Design the front panel of a bench instrument that is wiped with alcohol. Places are x/y in mm from its middle, seen from the front.

- Frame groove: 1.8 wide, 314×149 between its floors, 304×139 between its lips.
- Display, 101×19 at -37.5/42, behind a bonded 116×32 pane. Meter scale, 42×12 at 107.5/46.
- Separately mounted controls pass through: knobs of 26 at 66/0 and of 20 at -59.5/0 and 107.5/-48; buttons of 11 at -130.5/-48, -95/-48 and -59.5/-48; a meter screw of 7 at 107.5/14.5.
- Crystal socket, 47×29 at 0/-33.5, pushed with 20 N. Its M3 screws at x ±18 enter posts that touch the panel's back. Its pins, within 19×8 at 0/-36, pass through.
- Jack neck of 8 at 0/-60; M4 earth wire at 0/-23, on a flush stud that is pressed into the panel.
- Lasting marks: 15 to 165 degrees in steps of 30 round the large knob; left and right of each small one.
- 500 a year, no special tools.

Because the frame holds all four edges and the controls have their own mounting, a flat sheet will do. The socket's 20 N passes straight through it into the posts, so it needs no ribs or folds. I take 5052 aluminium of 1.5 mm, which enters the 1.8 mm groove with its paint on and does not rust where an opening's edge gets chipped. Laser cutting needs no tool for the many openings.

The panel is 312 × 147 mm. That leaves 1 mm of play on each side, with 4 mm still behind the frame's lips. Holes for knobs, buttons and the meter screw are 1.2 mm larger than these, a gap of 0.6 mm all round, so that they move freely once the panel is centred on them. This must be done before the socket's screws are tightened: their 3.4 mm holes let the panel turn until it rubs on the outermost button, and the frame's 1 mm of play does not prevent it.

The display's window is 104 × 20 mm, which leaves the pane a 6 mm border for bonding. Behind the socket, a 24 × 14 mm opening keeps the metal at least 2.5 mm from the pins. The socket also hides the earth stud's 4 mm hole. Paint must be kept out of this hole and off the panel's back around it, since it could insulate the panel from its earth.

The marks are engraved 0.3 mm deep, since alcohol could wear off a print.

The model, in FreeCAD:

```python
"""Front panel."""

import FreeCAD as App
import Part
from FreeCAD import Vector

WIDTH = 320
HEIGHT = 155
PANEL_T = 1.5
PLAY = 0.2
M3_CLEAR = 3.4
FRAME_WALL = 3
TOP_ROW, LOW_ROW, LEFT_COLUMN, RIGHT_COLUMN = 42, -48, -59.5, 107.5
DISPLAY, DISPLAY_WINDOW = (-37.5, TOP_ROW), (104, 20)
METER_VIEW, METER_WINDOW = (RIGHT_COLUMN, TOP_ROW), (58, 31)
ZERO, ZERO_D = (RIGHT_COLUMN, 14.5), 7
DRIVE, BAND, TUNE = (LEFT_COLUMN, 0), (66, 0), (RIGHT_COLUMN, LOW_ROW)
BUTTON_PITCH = 35.5
BUTTONS = [(LEFT_COLUMN - n * BUTTON_PITCH, LOW_ROW) for n in (2, 1, 0)]  # power, decimal place, gate time
SOCKET, JACK = (0, -33.5), (0, -60)
CONTROL_GAP = 0.6  # round knobs, caps and the zero screw
BANDS, BAND_STEP, BAND_SET = 6, 30, 15
TICK_W, TICK_DEPTH, BAND_TICK, END_TICK = 0.5, 0.3, (15, 19.5), (11.5, 14)  # ticks: from and to radius
PANEL_PLAY = 1
BAND_KNOB_D = 26
SKIRT_D = 20
CAP_D = 11
BLOCK_SCREWS = 36
CLIP_DROP = 5.5
SOCKET_WINDOW = (24, 14)
JACK_NECK = 8
PANEL_EARTH = (0, -23)
STUD_D = 4


def panel_ticks():
    """Centre, angle and radii of each tick."""
    return ([(BAND, BAND_SET + n * BAND_STEP, BAND_TICK) for n in range(BANDS)]
            + [(knob, angle, END_TICK) for knob in (DRIVE, TUNE) for angle in (0, 180)])


def rounded_plate(centre, size, radius):
    """Plate of the panel's thickness with round corners."""
    (x, y), (width, height) = centre, size
    plate = Part.makeBox(width, height, PANEL_T, Vector(x - width / 2, y - height / 2, 0))
    corners = [e for e in plate.Edges if e.BoundBox.ZLength > PANEL_T / 2]
    return plate.makeFillet(radius, corners)


def round_hole(centre, radius):
    """Cutter for a hole through the panel."""
    x, y = centre
    return Part.makeCylinder(radius, PANEL_T, Vector(x, y, 0))


inset = FRAME_WALL + PANEL_PLAY
panel = rounded_plate((0, 0), (WIDTH - 2 * inset, HEIGHT - 2 * inset), 2)

cutters = []
for spot, size in ((DISPLAY, DISPLAY_WINDOW), (METER_VIEW, METER_WINDOW)):
    cutters.append(rounded_plate(spot, size, 0.8))
for spots, d in (([BAND], BAND_KNOB_D), ([DRIVE, TUNE], SKIRT_D), (BUTTONS, CAP_D), ([ZERO], ZERO_D)):
    for spot in spots:
        cutters.append(round_hole(spot, d / 2 + CONTROL_GAP))
cutters.append(round_hole(JACK, (JACK_NECK + PLAY) / 2))
cutters.append(round_hole(PANEL_EARTH, STUD_D / 2))

# screws and plug of the socket
for side in (-1, 1):
    cutters.append(round_hole((SOCKET[0] + side * BLOCK_SCREWS / 2, SOCKET[1]), M3_CLEAR / 2))
cutters.append(rounded_plate((SOCKET[0], SOCKET[1] - CLIP_DROP / 2), SOCKET_WINDOW, 2))

for centre, angle, (inner, outer) in panel_ticks():
    tick = Part.makeBox(outer - inner, TICK_W, TICK_DEPTH, Vector(inner, -TICK_W / 2, PANEL_T - TICK_DEPTH))
    tick.rotate(Vector(0, 0, 0), Vector(0, 0, 1), angle)
    tick.translate(Vector(centre[0], centre[1], 0))
    cutters.append(tick)

result = panel.cut(cutters)
Part.show(result)
```
